A small camera tilts on a hollow 9 mm trunnion that rests in an open half-bearing of 9.3 mm bore, and this part closes the bearing from above; 60,000 are needed a year, for indoor use. With the datum on the tilt axis, midway between two screw bosses, the bosses' tops are level with the axis at 7.8 mm to either side and have pilots for 2 mm screws. Along the axis the trunnion reaches from -1.0 to a shoulder at +2.8 mm; it turns slowly through 50 degrees, and lifts with about 70 N if someone forces the camera against its upper stop.

A separate cap lets the camera be laid into its bearing from above, with its wires already through the trunnion. It is a straight-pull ABS moulding: a half-ring of 9.3 mm bore between two feet 1.5 mm thick, each with a 2.3 mm screw hole.

The cap is 4.8 mm wide along the axis, which leaves 0.4 mm to the trunnion's shoulder.

Turning loads are slight, but the forced stop is not. Each screw takes 35 N, which is modest. An even ring 1.1 mm thick, as an arch under a line load, would see 0.15 x 70 x 5.2 / (4.7 x 1.1² / 6) at its crown, about 60 MPa. That is half as much again as the yield of ABS, about 40 MPa. So the crown is 2.25 mm thick, with its outside struck at 5.5 mm radius about a line 1.4 mm above the axis. Nothing above limits it, and its sides stay 0.4 mm clear of the screws' 3.8 mm heads, which an evenly thicker ring would soon meet. With the factor raised to 0.2, as the sides are thinner than the crown, the stress there is 0.2 x 70 x 5.8 / (4.6 x 2.25² / 6), about 21 MPa. Where the sides meet the feet they are still 1.1 mm thick, but the factor is only about 0.05: 0.05 x 70 x 5.8 / (4.7 x 1.1² / 6) and some 8 MPa of straight pull make about 30 MPa. ABS bears both for a rare, short load.

The part in CadQuery (millimetres):

```python
"""Saddle cap."""

import cadquery as cq

WALL = 1.5
DRAFT = 1.0  # degrees
CLEAR_D = 2.3
BOSS_D = 4.4
TRUNNION_D = 9
TRUNNION_PLAY = 0.3
SADDLE_X = -16
CAP_SCREW_Y = 7.8
CAP_X = SADDLE_X - BOSS_D / 2 - 0.2


def make_saddle_cap():
    radius, half = (TRUNNION_D + TRUNNION_PLAY) / 2, SADDLE_X - CAP_X
    profile = (
        cq.Workplane("YZ")
        .center(0, 1.4)  # makes the crown 2.25 thick, while the sides clear the screws' heads
        .circle(radius + 0.85)
        .extrude(5, both=True)
        .union(cq.Workplane("YZ").rect(30, 2 * WALL).extrude(5, both=True))
        .cut(cq.Workplane("YZ").circle(radius).extrude(5, both=True))
    )
    return (
        cq.Workplane("XY")
        .slot2D(2 * CAP_SCREW_Y + 0.6 + 2 * half, 2 * half, 90)
        .extrude(7, taper=DRAFT)
        .intersect(profile)
        .cut(
            cq.Workplane("XY")
            .pushPoints([(0, CAP_SCREW_Y), (0, -CAP_SCREW_Y)])
            .circle(CLEAR_D / 2)
            .extrude(WALL)
        )
    )


result = make_saddle_cap()
```
